Two toothed belts in a robot's hoist are each tensioned by a flat idler, 56 mm across, on an M8 bolt; the idler's 21 mm long hub is clamped against the side of a post that stands on a 5 mm steel deck. Above the deck, the idler's axis lies at 35 mm for one belt and at 101 mm for the other, and it must move at least 6 mm up and down from there to fit and tension the belt. The belt presses on the idler with up to 370 N, nearly upright; with one post per belt, 1,000 are needed a year.

One post can serve both belts if it offers both heights, so I put two upright slots in the same piece, centred 35 and 101 mm above its foot. Each is 9 mm wide and 25 mm long, which gives the M8 bolt 8 mm of travel either way. At the lower slot the idler itself meets the deck after 7 mm on the way down, which still covers the 6 mm needed.

The post is a block of 6061-T6 bar, 40 x 125 x 12 mm, sawn to length and milled. The idler's middle stands 10.5 mm off its face, so 370 N bends it with 370 x 16.5 = 6.1 Nm. Beside a slot 31 x 12 mm of metal remains, and the stress is about 8 MPa.

Two M6 threads, 26 mm apart, go up into the foot, so the post is screwed on from under the deck and nothing sticks out beside the belt.

The part in CadQuery (millimetres):

```python
"""Idler post. It serves either belt: the idler is pushed along one of the slots to tension it.
Here y points up, and the foot stands on the deck at y = 0."""

import math
import cadquery as cq

BOTH = (-1, 1)
PITCH = {6: 1}  # ISO 261
CLEARANCE = {8: 9}  # ISO 273 medium

SHAFT_Y = 200
SHAFT_H = 90
MOTOR_H = 46.8
BELT_SLOPES = [math.atan2(SHAFT_H - MOTOR_H, side * SHAFT_Y) for side in BOTH]
IDLER_AT = (100, -33.7)
IDLER_HEIGHTS = [
    MOTOR_H + IDLER_AT[0] * math.sin(slope) + IDLER_AT[1] * math.cos(slope) for slope in BELT_SLOPES
]
IDLER_POST, IDLER_SLOT, IDLER_FEET = (40, 125, 12), 25, 13


def tapped_hole(size, depth):
    """A blind tapped hole from the origin along +y. It is drilled three pitches deeper than its thread."""
    pitch = PITCH[size]
    d = size - pitch
    end = depth + 3 * pitch
    return (
        cq.Workplane("XY")
        .polyline([(0, 0), (size / 2, 0), (size / 2, depth), (d / 2, depth), (d / 2, end), (0, end + 0.3 * d)])
        .close()
        .revolve(360, (0, 0), (0, 1))
    )


slots = (
    cq.Workplane("XY")
    .pushPoints([(0, round(y)) for y in IDLER_HEIGHTS])
    .slot2D(IDLER_SLOT, CLEARANCE[8], 90)
    .extrude(IDLER_POST[2])
)
post = cq.Workplane("XY").box(*IDLER_POST, centered=(True, False, False)).cut(slots)
for s in BOTH:
    post = post.cut(tapped_hole(6, 14).translate((s * IDLER_FEET, 0, IDLER_POST[2] / 2)))

result = post
```
